- The face of a robot arm to which grippers are bolted.
- Datum: the end face of the wrist's 72 mm output; distances run forward.
- Output: a 40 mm centring recess, 3 mm deep; sixteen M3 threads, 9 mm deep, on a 62 mm circle, the first at 11.25°; a 3 mm pin hole at radius 26, angle 0°.
- Tool side: ISO 9409-1-40, its face at 17 mm. That means a 50 mm rim, a 25 H7 recess, and seven M6 threads and one 6 H7 dowel hole on a 40 mm circle.
- Load: 12 kg of gripper and part; peaks of 73 N m tilting and 39 N m turning.
- Tools are changed often; coolant and chips.
- Zero must be visible. The ring round the output, which doesn't turn with it, has a 4 mm notch at 0° for this.
- 1,000 a year.

Tool changes wear threads and centring edges, so the flange is C45 steel, not aluminium. The spigot at the back, the back face and the 72 mm edge are turned in one chucking. Soft jaws then hold that edge, with the back face against their stop, while rim, recess and face are turned in a second. This keeps the gripper true to the axis. Blackening adds almost nothing to the fits.

A spigot of 39.97 mm, 2.5 mm long, centres it on the output. Behind the 50 mm rim lies a shoulder 72 mm across and 11 mm thick for the sixteen M3 screws. Their heads are sunk 3.2 mm, so the rim stands 6 mm free and a gripper can reach over it.

Tilting by 73 N m pulls the worst screw with 4 × 73 / (16 × 0.062) = 294 N, well under a preload of about 2 kN. Friction holds 16 × 2,000 × 0.15 × 0.031 = 149 N m against the 39 N m of turning.

A 3 mm hole at the back takes the pin that sets the angle. A notch in the shoulder shows zero.

The part in CadQuery (millimetres):

```python
"""Tool flange. z runs forward; the datum, the end face of the output, lies at z = 36."""

import math
import cadquery as cq

FLANGE_REACH = 102
LEAD_IN = 0.5
EDGE = 0.8
PLAY = 0.03  # off the diameter of a spigot
NOTCH, NOTCH_DEPTH = 4, 1.5  # at the zero of an axis two notches stand in line
WAVE_LENGTH, WAVE_SMALL_CIRCLE = 36, 62
WAVE_PIN = [(26, 0)]
REDUCER_6_FACE = -49
FLANGE_DIAMETER, FLANGE_PLATE, FLANGE_PILOT = 72, 11, (40, 2.5)
TOOL_RIM, TOOL_RECESS, TOOL_CIRCLE = 50, 25, 40  # ISO 9409-1-40


def polar(radius, angle):
    return (radius * math.cos(math.radians(angle)), radius * math.sin(math.radians(angle)))


def circle_of(count, diameter, start=0.0):
    return [polar(diameter / 2, start + 360 * k / count) for k in range(count)]


def drill_point(d):
    return d / 2 / math.tan(math.radians(59))


def turned(points):
    """A solid of revolution about z from (radius, z) corners."""
    return cq.Workplane("XZ").polyline(points).close().revolve(360, (0, 0, 0), (0, 1, 0))


def drill(d, depth):
    """A drilled hole, down from the origin."""
    r = d / 2
    return turned([(0, 0), (r, 0), (r, -depth), (0, -depth - drill_point(d))]).val()


HEAD_SUNK = 3.2
FLANGE_TOP = WAVE_LENGTH + FLANGE_PLATE
TOOL_FACE = FLANGE_REACH + REDUCER_6_FACE
FLANGE_BACK = WAVE_LENGTH - FLANGE_PILOT[1]
TOOL_HOLES = circle_of(8, TOOL_CIRCLE)

pilot = (FLANGE_PILOT[0] - PLAY) / 2
plate = FLANGE_DIAMETER / 2
rim = (TOOL_RIM - 0.02) / 2
recess = TOOL_RECESS / 2

flange = turned([
    (0, FLANGE_BACK),
    (pilot - EDGE, FLANGE_BACK),
    (pilot, FLANGE_BACK + EDGE),
    (pilot, WAVE_LENGTH),
    (plate - EDGE, WAVE_LENGTH),
    (plate, WAVE_LENGTH + EDGE),
    (plate, FLANGE_TOP - EDGE),
    (plate - EDGE, FLANGE_TOP),
    (rim, FLANGE_TOP),
    (rim, TOOL_FACE - EDGE),
    (rim - EDGE, TOOL_FACE),
    (recess + LEAD_IN, TOOL_FACE),
    (recess, TOOL_FACE - LEAD_IN),
    (recess, TOOL_FACE - 6),
    (0, TOOL_FACE - 6),
])

plate_top = cq.Workplane("XY", origin=(0, 0, FLANGE_TOP))
tool_face = cq.Workplane("XY", origin=(0, 0, TOOL_FACE))
output_face = cq.Workplane(cq.Plane(origin=(0, 0, WAVE_LENGTH), xDir=(1, 0, 0), normal=(0, 0, -1)))

# screws and their seats
flange = (
    flange.copyWorkplane(plate_top)
    .pushPoints(circle_of(16, WAVE_SMALL_CIRCLE, 180 / 16))
    .cboreHole(3.4, 6.1, HEAD_SUNK)
)

# zero notch
flange = (
    flange.copyWorkplane(plate_top)
    .center(plate - NOTCH_DEPTH + NOTCH, 0)
    .slot2D(2 * NOTCH, NOTCH)
    .cutBlind(-9)
)

# tool threads, M6
tap_hole = drill(5, 11.5)
flange = (
    flange.copyWorkplane(tool_face)
    .pushPoints(TOOL_HOLES[1:])
    .cutEach(lambda loc: tap_hole.moved(loc), True)
)
flange = flange.copyWorkplane(tool_face).pushPoints(TOOL_HOLES[1:]).hole(6, 9)

# tool dowel
tool_dowel = drill(6, 8)
flange = (
    flange.copyWorkplane(tool_face)
    .pushPoints(TOOL_HOLES[:1])
    .cutEach(lambda loc: tool_dowel.moved(loc), True)
)

# dowel
dowel = drill(3, 5.5)
flange = (
    flange.copyWorkplane(output_face)
    .pushPoints(WAVE_PIN)
    .cutEach(lambda loc: dowel.moved(loc), True)
)

result = flange
```
